When a spraying drone lands hard, its rear legs try to spread. This part ties them together.

- Datum: midway between the two legs' axes, which are 420.7 mm apart at this height; x points across, y up and away from the feet.
- A clamp on each leg has a round seat for a 16 mm tube. The seat's axis starts at the leg's axis and runs inward, falling 16.6° toward the feet.
- The seat grips from 11 to 34 mm from the leg's axis.
- Two opposed pegs, 3.5 mm thick, stand in each seat at x = ±188.3, y = -6.6 mm, square to the xy plane, and reach 2.5 mm inside the 16 mm diameter.
- Pull on landing: 245 N.
- Mud, fertiliser and rinsing water.
- Yearly need: 400.

The seats point below the straight line between the legs, so a straight rod wouldn't enter them squarely. A 16 x 1.5 mm tube in 6061 is bent 16.6° near each end, at a 65 mm radius. That leaves 36 mm straight stubs for the clamps and a level middle of 293 mm.

The bow costs little strength. The middle lies 16 mm off the line between the legs, so 245 N bends it with 4.0 N m. On 227 mm³ that is 17 MPa, plus about 4 MPa of direct pull.

The tube is bent soft and then aged. A 3.8 mm hole through both walls at each end takes the pegs, so the pull doesn't hang on friction alone. The holes are drilled in a jig after bending, which fixes their distance. Anodising protects the outside from fertiliser, but hardly reaches the middle of the 13 mm bore. That middle lies 13 mm nearer the feet than the open ends, so rinsing water and fertiliser that run in would stay there without a drain. A 6 mm hole at x = 0, through the wall nearest the feet only and drilled before anodising, lets them out. The rod's plane leans 39° from the vertical, which puts the lowest line of the bore that far to one side of the hole. A 4 mm hole would leave liquid 0.4 mm deep along the middle; the 6 mm one leaves 0.1 mm, whichever way round the rod is fitted. The pull presses that wall with 14 MPa (17.5 less 3.6). Even five times that at the hole's edge, 70 MPa, is far below the 240 MPa at which aged 6061 yields, so the hole does no harm.

The model, in build123d:

```python
"""Tie rod. Its origin lies midway between the legs' axes; it bows toward the feet, at -y."""

import math
from build123d import *

def sin(degrees):
    return math.sin(math.radians(degrees))


def cos(degrees):
    return math.cos(math.radians(degrees))


RAIL_BOLTS = (110, 150)
LEG_LEAN = 21
LEG_BEND_R = 65
LEG_X, LEG_Y, LEG_TOP, LEG_STUB = 133, sum(RAIL_BOLTS) / 2, 7, 30
LEG_SPLAY = 37
KNEE = (LEG_Y + LEG_BEND_R * (1 - cos(LEG_SPLAY)), LEG_TOP + LEG_STUB + LEG_BEND_R * sin(LEG_SPLAY))
TIE_AT, TIE_D, TIE_WALL, TIE_STUB, TIE_GAP = 175, 16, 1.5, 36, 11
TIE_BEND = math.degrees(math.asin(cos(LEG_SPLAY) * sin(LEG_LEAN)))  # sets its ends square to the legs
TIE_HALF = LEG_X + (KNEE[1] + TIE_AT * cos(LEG_SPLAY)) * sin(LEG_LEAN)
TIE_MIDDLE = 2 * (TIE_HALF - (TIE_GAP + TIE_STUB) * cos(TIE_BEND) - LEG_BEND_R * sin(TIE_BEND))
PEG_AT = 23
PEG_HOLE = 3.8
TIE_BOW = (TIE_GAP + TIE_STUB) * sin(TIE_BEND) + LEG_BEND_R * (1 - cos(TIE_BEND))  # from the line between the legs to the middle's axis
DRAIN_D = 6  # reaches almost to the bore's lowest line, which lies 39 degrees to one side


def tie_bends():
    return [(TIE_STUB, TIE_BEND), (TIE_MIDDLE, TIE_BEND), (TIE_STUB, 0)]


def peg_spots():
    return [(sx * (TIE_HALF - PEG_AT * cos(TIE_BEND)), -PEG_AT * sin(TIE_BEND)) for sx in (1, -1)]


def bent_tube(plane, start, heading, bends, d, wall):
    """A tube bent in one plane; positive bends turn clockwise."""
    with BuildPart() as tube:
        with BuildLine() as path:
            for straight, angle in bends:
                start = PolarLine(start, straight, heading) @ 1
                if angle:
                    start = JernArc(start, (cos(heading), sin(heading)), LEG_BEND_R, -angle) @ 1
                    heading -= angle
        line = plane * path.wire()
        with BuildSketch(Plane(origin=line @ 0, z_dir=line % 0)):
            Circle(d / 2)
            Circle(d / 2 - wall, mode=Mode.SUBTRACT)
        sweep(path=line)
    return tube.part


start = (TIE_HALF - TIE_GAP * cos(TIE_BEND), -TIE_GAP * sin(TIE_BEND))
with BuildPart() as rod:
    add(bent_tube(Plane.XY, start, 180 + TIE_BEND, tie_bends(), TIE_D, TIE_WALL))
    with Locations(*peg_spots()):
        Hole(PEG_HOLE / 2)
    with Locations(Plane(origin=(0, -TIE_BOW, 0), z_dir=(0, -1, 0))):  # the drain, in the wall nearest the feet only
        Cylinder(DRAIN_D / 2, TIE_D, align=(Align.CENTER, Align.CENTER, Align.MIN), mode=Mode.SUBTRACT)

result = rod.part
```
